A drone's equipment bay is shut by a thin removable hatch, which bows up between its screws and lets rain past its gasket. Design the piece that stiffens it.

- Hatch: 1.15 mm ASA. At the bay's mid-length its underside is flat over the middle 130 mm and falls about 11 mm towards the sides. The flat narrows to about 105 mm near the rear end of the bay and 55 mm near the front.
- Bay opening: 291 mm long, 240 mm wide, corner radius 55 mm.
- A fixed sill lines the opening and reaches 6 mm inward from its edge. The piece must pass inside it as the hatch is lowered, with at least 1 mm to spare.
- The gasket lies on the sill, is squeezed by 0.9 mm and pushes the hatch up with 0.04 N per mm of its length.
- Hatch screws stand outside the opening, at most 124 mm apart.
- The middle of the bay stays open for equipment.
- 100 a year.

The hatch lacks bending stiffness. Between screws 124 mm apart, a 20 mm strip of it has only 2.5 mm⁴ and cannot hold the gasket down.

I bond a closed angle frame under it. The web is 1.2 mm thick and 9 mm deep; a flange 4.5 mm wide and 1 mm thick turns inward at its foot. With that strip of hatch as the upper flange, the section has about 440 mm⁴. Even taken as free at the screws it bows 5 x 0.04 x 124⁴ / (384 x 1,700 x 440) = 0.16 mm, against the gasket's squeeze of 0.9 mm.

The frame stands 7.5 mm inside the opening's edge, which leaves 1.5 mm to the sill. Its corners follow the opening at 47.5 mm radius, so that gap is the same all round.

The top edge must follow the hatch's curve for a thin bond line. Sintered PA12 gives that curve without a mould, which suits 100 a year.

The model, in CadQuery:

```python
"""Front hatch frame, drawn where it sits in the aircraft: x runs to the nose, y to the left wing, z up from the ground.
The bay's opening runs from x = 135 to 426, and its middle is y = 0."""

import math
import cadquery as cq

THRUST_Z = 384
WING_Z = 472
SKIN = 1.3
GLUE = 0.1
BUTT = 0.18
NOSE_X = 557
TAIL_X = -828
BACK_Z = 551
BODY = [(-900, 38, 346, 422, 2), (TAIL_X, 53, 331, 437, 2), (-700, 80, 303, 465, 2), (-550, 106, 270, 496, 2.1), (-400, 129, 244, 519, 2.4),
        (-250, 147, 226, 533, 2.75), (-100, 162, 213, 542, 2.9), (50, 170, 202, 547, 2.95), (200, 171, 197, 548, 2.95), (330, 166, 198, 548.5, 2.9),
        (450, 155, 207, 545.5, 2.7), (NOSE_X, 139, 224, 532, 2.3), (630, 124, 242, 514, 2.2)]
PARTING = [(-760, THRUST_Z), (-130, WING_Z), (340, WING_Z), (690, THRUST_Z)]  # the shells meet at the widest line
BLEND = 135  # reach of the wing root's blend
LOFT_Y = [0, 24, 47, 68, 87, 103, 117, 129, 139, 147, 154, 160, 166, 172, 178, 185, 193, 203, 216, 231, 247, 265, 287, 315, *range(350, 711, 40)]
HATCH_GAP = 0.1
TOP_X = 69
TOP_OPENING = (714, 240)
TOP_CORNER = 55
TOP_BRIDGE = (115, 135)  # a strap across the opening, which parts it into two bays; this frame is for the front one
SILL_W = 6
HATCH_LIFT = SKIN + HATCH_GAP
TOP_BAYS = [(TOP_X - TOP_OPENING[0] / 2, TOP_BRIDGE[0]), (TOP_BRIDGE[1], TOP_X + TOP_OPENING[0] / 2)]
TOP_WEB, TOP_FLANGE, TOP_FRAME_GAP = (1.2, 9), (4.5, 1), 1.5  # an angle frame under the hatch, just inside each sill: width and depth of its web and its flange
LEAD_X, LEAD_SWEEP = 489, 30.4  # edges at the centreline
TRAIL_X, TRAIL_SWEEP = 40, 25.7
FOIL, REFLEX, REFLEX_AT = 0.1425, 0.4, 0.45  # 11% section; its mean line is arched ahead of this share of the chord and turned up behind it, which trims the wing


def tan(degrees):
    return math.tan(math.radians(degrees))


def cos(degrees):
    return math.cos(math.radians(degrees))


def block(x0, x1, y0, y1, z0, z1):
    return cq.Workplane("XY", origin=(x0, y0, z0)).box(x1 - x0, y1 - y0, z1 - z0, centered=False)


def through(rows, x):
    """The row at x, on smooth curves through the rows."""
    k = min(max(sum(row[0] < x for row in rows) - 1, 0), len(rows) - 2)
    o, a, b, c = rows[max(k - 1, 0)], rows[k], rows[k + 1], rows[min(k + 2, len(rows) - 1)]
    h = b[0] - a[0]
    t = min(max((x - a[0]) / h, 0), 1)
    return [(1 + 2 * t) * (1 - t) ** 2 * q + t * t * (3 - 2 * t) * r + t * (1 - t) * h * ((1 - t) * (r - p) / (b[0] - o[0]) - t * (s - q) / (c[0] - a[0]))
            for p, q, r, s in zip(o[1:], a[1:], b[1:], c[1:])]


def parting(x, y=0):
    """Height of the seam between upper and lower skins."""
    (x0, z0), (x1, z1) = PARTING[:2] if x < 0 else PARTING[2:]
    t = min(max((x - x0) / (x1 - x0), 0), 1)
    return WING_Z if abs(y) > 300 else z0 + (z1 - z0) * t ** 3 * (10 - 15 * t + 6 * t * t)


def chord_ends(y):
    """Leading and trailing edge, with their root fillets."""
    y = abs(y) if abs(y) > 160 else 80 + y * y / 320
    root = (max(400 - y, 0) / 230) ** 3
    return LEAD_X - y * tan(LEAD_SWEEP) + 50 * root, TRAIL_X - y * tan(TRAIL_SWEEP) - 92 * root


def foil_squared(s):
    """The wing's aerofoil: the square of its height at the share s of its chord."""
    return s * (1 - s) * (1.1 - min(max(s, 0), 1)) / 1.1 / (1 + max(-s, s - 1, 0))


def camber(s, side):
    """How much fuller the wing's upper (1) or lower (-1) face is than the aerofoil."""
    return 1 + side * REFLEX * (REFLEX_AT - min(max(s, 0), 1))


def outside(x, y, z):
    """About how far a point lies outside the moulds, which shape the skins' inner face: body and wing, blended."""
    half, keel, crown, full = through(BODY, x)
    mid = parting(x, y)
    rise, n, high = (z - mid, 2, crown - mid) if z > mid else (mid - z, full, mid - keel)
    past = max(x - NOSE_X - 15, TAIL_X - 15 - x, 0) / 110
    body = (((abs(y) / half) ** n + (rise / high) ** n) ** (1 / n) + past ** 3 - 1) * half
    lead, trail = chord_ends(y)
    s = (lead - x) / (lead - trail)
    thick = (FOIL * (lead - trail)) ** 2 * foil_squared(s)
    rise /= camber(s, 1 if z > mid else -1)
    wing = math.sqrt(max(rise ** 2 - thick + max(x - lead, trail - x, 0) ** 2 + 45 ** 2, 0)) - 45
    reach = BLEND / (1 + ((x - 150) / 360) ** 4)
    return min(body, wing) - max(reach - abs(body - wing), 0) ** 3 / (6 * reach * reach)


def reach_skin(path):
    """Where path(t), which starts inside and ends outside for t from 0 to 1, meets the moulds' surface."""
    low, high = 0, 1
    for _ in range(30):
        t = (low + high) / 2
        low, high = (t, high) if outside(*path(t)) < 0 else (low, t)
    return cq.Vector(*path(low))


def skin_z(x, y, side):
    """Height of the skin's inner face, above (1) or below (-1) the seam."""
    return reach_skin(lambda t: (x, y, parting(x, y) + side * 300 * t)).z


def skin_normal(p, level=False):
    steps = cq.Vector(0.02, 0, 0), cq.Vector(0, 0.02, 0), cq.Vector(0, 0, 0 if level else 0.02)
    return cq.Vector(*[outside(*(p + d).toTuple()) - outside(*(p - d).toTuple()) for d in steps]).normalized()


def skin_row(y, side, count=28):
    """Points and normals of the section at y, from its front to its rear."""
    start = sum(chord_ends(max(y, 200))) / 2
    front, rear = (reach_skin(lambda t: (start + way * t, y, parting(start + way * t, y) + side * BUTT / 2)) for way in (1200, -1200))
    row = []
    for k in range(count + 1):
        x = (front.x + rear.x) / 2 + (front.x - rear.x) / 2 * cos(180 * k / count)
        p = front if k == 0 else rear if k == count else cq.Vector(x, y, skin_z(x, y, side))
        n = skin_normal(p, k in (0, count))
        row.append((p, n if y < 300 else cq.Vector(n.x, 0, n.z) * (1 / (1 - n.y ** 2))))
    return row


def curve(points):
    return cq.Edge.makeSpline(points, parameters=list(range(len(points))))


def skin_edge(y, side, offset):
    points = [p + n * offset for p, n in skin_row(abs(y), side)]
    return curve([cq.Vector(p.x, math.copysign(p.y, y), p.z) for p in points])


WHOLE = tuple([-y for y in LOFT_Y[:0:-1]] + LOFT_Y)


def skin_plug(side, offset, stations=WHOLE):
    """All that the skin encloses, carried on past the seam with draft."""
    wires, base = [], WING_Z - side * 120
    for y in stations:
        edge = skin_edge(y, side, offset)
        front, rear = edge.startPoint(), edge.endPoint()
        feet = [cq.Vector(p.x + way * 0.6 * abs(base - p.z), y, base) for p, way in ((rear, -1), (front, 1))]
        wires.append(cq.Wire.assembleEdges([edge, *cq.Wire.makePolygon([rear, *feet, front]).Edges()]))
    return cq.Solid.makeLoft(wires)


def back(lift):
    """All under the body's back, which is raised by lift from its inner face."""
    return cq.Workplane(obj=skin_plug(1, lift)).intersect(block(-400, 500, -140, 140, 485, BACK_Z + lift - SKIN))


def bay_block(bay, inset):
    """An upright block that fills one of the top hatch's bays, inset from the edge of its opening."""
    a, b = TOP_BAYS[bay]
    return (
        cq.Workplane("XY", origin=((a + b) / 2, 0, 488))
        .rect(b - a - 2 * inset, TOP_OPENING[1] - 2 * inset)
        .extrude(80)
        .edges("|Z")
        .fillet(TOP_CORNER - inset)
    )


def bay_band(bay, outer, inner):
    """An upright band round one of the top hatch's bays, between two insets from the edge of its opening."""
    return bay_block(bay, outer).cut(bay_block(bay, inner))


def hatch_frame(bay):
    """Bonded under the top hatch, which it holds down on the gasket between the screws."""
    inset, lift, down = SILL_W + TOP_FRAME_GAP, HATCH_LIFT - GLUE, (0, 0, -TOP_WEB[1])
    under = back(lift)
    web = bay_band(bay, inset, inset + TOP_WEB[0]).intersect(under)
    flange = bay_band(bay, inset, inset + TOP_FLANGE[0]).intersect(back(lift + TOP_FLANGE[1]).translate(down))
    return web.union(flange).cut(under.translate(down))


result = hatch_frame(1)
```
